We need a top cover for the reach carriage, against grit and fingers. It carries no working load. The moving parts above it pass 11 mm over the cheeks' top edge. Fixed ones are closer: a channel lies on that edge, right across the carriage, at x 273.5 to 313.5, and a cylinder's two port blocks hang 2.5 mm over it, one at x 159 to 181, y −1 to 21, the other at x 150 to 190, y 219 to 295, with a pipe between them 9.5 mm over it.

Datum: the swivel axis with the side shift centred; x toward the truck, y sideways. The cheeks' inner faces are at y ±351.5 and end at x 530. A tray closes the front as far as x −180.

These must get through:
- hoses and cables at x −31 to +31, which travel sideways to y ±150;
- a cylinder anchor at x 145 to 195, y 303 to 351;
- two hose ports that face down at x 170, y 235 and 279;
- a pin with a 28 mm head, put in from above at x 226, y −90.

Twenty a year, outdoors.

With no load to carry, thickness is only weight, so I use 2 mm S355 sheet, laser-cut flat. It weighs about 7.4 kg. It lies between the cheeks, flush with their top edge, and so stays below the channel and the port blocks and keeps the whole 11 mm to the moving parts. It must go in before the channel does.

The sheet is 701 mm wide and runs from the tray at x −180 to x 560, 30 mm past the cheeks. The cheeks stand 703 mm apart, and welding draws them closer, so a sheet of the full 703 mm would have no play to go in. This one has 1 mm on each side; its weld to the cheeks bridges that gap from below, where no bead can lift the channel. The window for the lines is 110 × 310 mm. Its length covers the sideways travel with 5 mm to spare at each end, and its corners have a radius of 20.

One notch from the edge, x 143 to 225 and inward to y 215, serves both the anchor and the two hose ports. Being open at the edge, it lets the sheet go in after the anchor is welded. A 36 mm hole passes the pin's head.

The part in build123d (millimetres):

```python
"""Reach skin. Closes the carriage from above, with ways for the hoses, the shift cylinder's anchor and the reach cylinder's pin.

The swivel axis is at x = 160 here, and the sheet's underside at z = 0."""

import math
from build123d import *

TRAVEL = 250  # reach, side shift and lift
REACH_OUT = 200
SWIVEL_X = 160
SKIN = 2
WEB = 8
SIDE = 10
PLATE = 12
CHEEK = 20
CHANNEL_H = 40
ROLLER_GAP = 8.5
LEAD_IN = 0.5
PIN = 20
BIG_PIN = 25
EYE_W, FORK_GAP = 25, 26
FORK_W = FORK_GAP + 2 * PLATE
BASE_Y = 430
INNER_Y = BASE_Y - SIDE
REACH_CYL_Y = -90
REACH_PIN_X = 1006
REACH_CHEEK_Y = INNER_Y - CHANNEL_H - ROLLER_GAP - CHEEK
REACH_FRONT = -198
TRAY_L = 170
SKIN_END = 720
SKIN_PLAY = 1  # on each side, as welding draws the cheeks closer
SHIFT_CYL_X = 330
SHIFT_LUG_X = (SHIFT_CYL_X - FORK_W / 2, SHIFT_CYL_X + FORK_GAP / 2)
SLIDE_CYL = (40, 25, 50, 420, TRAVEL, PIN, EYE_W, 25)
REACH_BARREL_X = REACH_PIN_X - SLIDE_CYL[3] - REACH_OUT
CUT = Mode.SUBTRACT


def outline(*corners, mode=Mode.ADD):
    """A polygon in the open sketch; a third number rounds that corner."""
    face = Face(Wire.make_polygon([c[:2] for c in corners]))
    for x, y, *radius in corners:
        if radius:
            face = face.fillet_2d(radius[0], [min(face.vertices(), key=lambda v: math.hypot(v.X - x, v.Y - y))])
    add(face, mode=mode)


def discs(points, d, mode=Mode.ADD):
    with Locations(*points):
        Circle(d / 2, mode=mode)


def holes(points, d):
    discs(points, d, CUT)


def window(at, w, h, r):
    with Locations(at):
        RectangleRounded(w, h, r, mode=CUT)


def lead_in(part, *diameters, size=LEAD_IN):
    """Chamfers both mouths of the holes that take a pin or a bush."""
    mouths = [e for e in part.edges().filter_by(GeomType.CIRCLE) if e.is_closed and any(abs(2 * e.radius - d) < 1e-6 for d in diameters)]
    if mouths:
        chamfer(mouths, size)


def plate(thickness, corners, *hole_sets, windows=(), fits=(PIN, BIG_PIN)):
    """A flat piece from its outline, sets of (points, diameter), and windows (place, width, height, radius)."""
    with BuildPart() as flat:
        with BuildSketch():
            outline(*corners)
            for points, d in hole_sets:
                holes(points, d)
            for opening in windows:
                window(*opening)
        extrude(amount=thickness)
        lead_in(flat, *fits)
    return flat.part


y, x0, x1 = REACH_CHEEK_Y - SKIN_PLAY, SHIFT_LUG_X[0] - 2, SHIFT_LUG_X[1] + PLATE + 30
front = REACH_FRONT + WEB + TRAY_L
corners = [(front, -y), (SKIN_END, -y, 10), (SKIN_END, y, 10), (x1, y), (x1, 215, 8), (x0, 215, 8), (x0, y), (front, y)]

result = plate(SKIN, corners, ([(REACH_BARREL_X, REACH_CYL_Y)], 36), windows=[((SWIVEL_X + 8, 0), 110, 310, 20)])
```
